An upright lengthwise plate in the middle of a track undercarriage's welded frame. It joins the roof on one side to a sloping hood on the other, and carries a rail for the track's top run. 300 a year, outdoors in mud.

Distances run back from the frame's nose, heights from the ground:
- Roof, outboard side: upper face 414 mm high where it meets the plate, falling to 338 between 770 and 858 mm back.
- Hood, inboard side: the underside of its 6 mm sheets meets the plate on a line from 444 mm high at the nose to 652 at 755 mm back, then level to 885.
- Rail: 20 mm wide, 400 long, on top from the nose back. It carries about 0.4 kN of track, with knocks.
- Below: 150 mm springs on an axis 318 mm high are drawn out through the nose. A bulkhead 355 mm high stands from 770 to 810 mm back.

One flat plate can meet the roof, the hood and the rail, so I cut it by laser from 8 mm S355 with no bends.

The top edge follows the hood's line 18 to 20 mm higher. After the 6 mm hood sheets are on, more than 10 mm still stands proud. That gives the hood's weld a corner to sit in and lifts the rail clear of the sheets. The edge is straight from the nose to the hood's crease, so the rail needs no fitting.

The lower edge runs at 400 mm. This is below the roof's joint, yet 7 mm above the springs as they slide out. Near the rear it drops with the roof to 318 mm. The slope starts 765 mm back, late enough to pass over the bulkhead's rear corner with 2 mm to spare.

CAD program (FreeCAD, mm):

```python
"""Spine, drawn flat: x runs to the rear with the frame's nose at -590, y is the height from the ground, and z runs inboard through the thickness.
In the functions for roof and hood, y counts outboard from the plate's inboard face instead."""

import math
import FreeCAD as App
import Part
from FreeCAD import Vector

INNER, WALL = 80, 10
OUTER = INNER + WALL
NOSE_X = -590
PLATE = 8
ROOF_Z = 395
ROOF_SLOPE = 15
ROOF_DROP = 74
RAMP_X = 180
RAMP_ANGLE = 40
HOOD_X = 83
HOOD_Z = 591
HOOD_END = 295
HOOD_RISE, FRONT_FACET_SLOPE, REAR_FACET_SLOPE = 15.4, 23, 34
SPINE_Z, SPINE_LIP = 400, 18


def cosd(a):
    return math.cos(math.radians(a))


def tand(a):
    return math.tan(math.radians(a))


def plate(corners, thickness):
    """A plate through corners (x, y), or (x, y, radius) where the corner is rounded."""
    points = [Vector(c[0], c[1], 0) for c in corners]
    solid = Part.Face(Part.makePolygon(points + points[:1])).extrude(Vector(0, 0, thickness))
    for x, y, radius in [c for c in corners if len(c) == 3]:
        middle = Vector(x, y, thickness / 2)
        edge = min(solid.Edges, key=lambda e: e.CenterOfMass.distanceToPoint(middle))
        solid = solid.makeFillet(radius, [edge])
    return solid


def roof_top(y, low=False):
    """Height of the roof's upper face."""
    return ROOF_Z + (INNER - y) * tand(ROOF_SLOPE) - low * ROOF_DROP / cosd(ROOF_SLOPE)


def front_facet_z(x, y):
    return HOOD_Z + (x - HOOD_X) * tand(HOOD_RISE) + (y + OUTER) * tand(FRONT_FACET_SLOPE)


def rear_facet_z(y):
    return HOOD_Z + (y + OUTER) * tand(REAR_FACET_SLOPE)


CREASE_X = HOOD_X + OUTER * (tand(REAR_FACET_SLOPE) - tand(FRONT_FACET_SLOPE)) / tand(HOOD_RISE)
RAMP_END = RAMP_X + ROOF_DROP / tand(RAMP_ANGLE)
SPINE_NOSE, SPINE_TOP = front_facet_z(NOSE_X, 0) + SPINE_LIP + 2, rear_facet_z(0) + SPINE_LIP

foot = roof_top(PLATE, True) - 20

result = plate([(NOSE_X, SPINE_Z), (RAMP_X - 5, SPINE_Z, 12), (RAMP_END - 5, foot), (HOOD_END, foot),
                (HOOD_END, SPINE_TOP, 10), (CREASE_X, SPINE_TOP, 40), (NOSE_X, SPINE_NOSE)], PLATE)
Part.show(result)
```
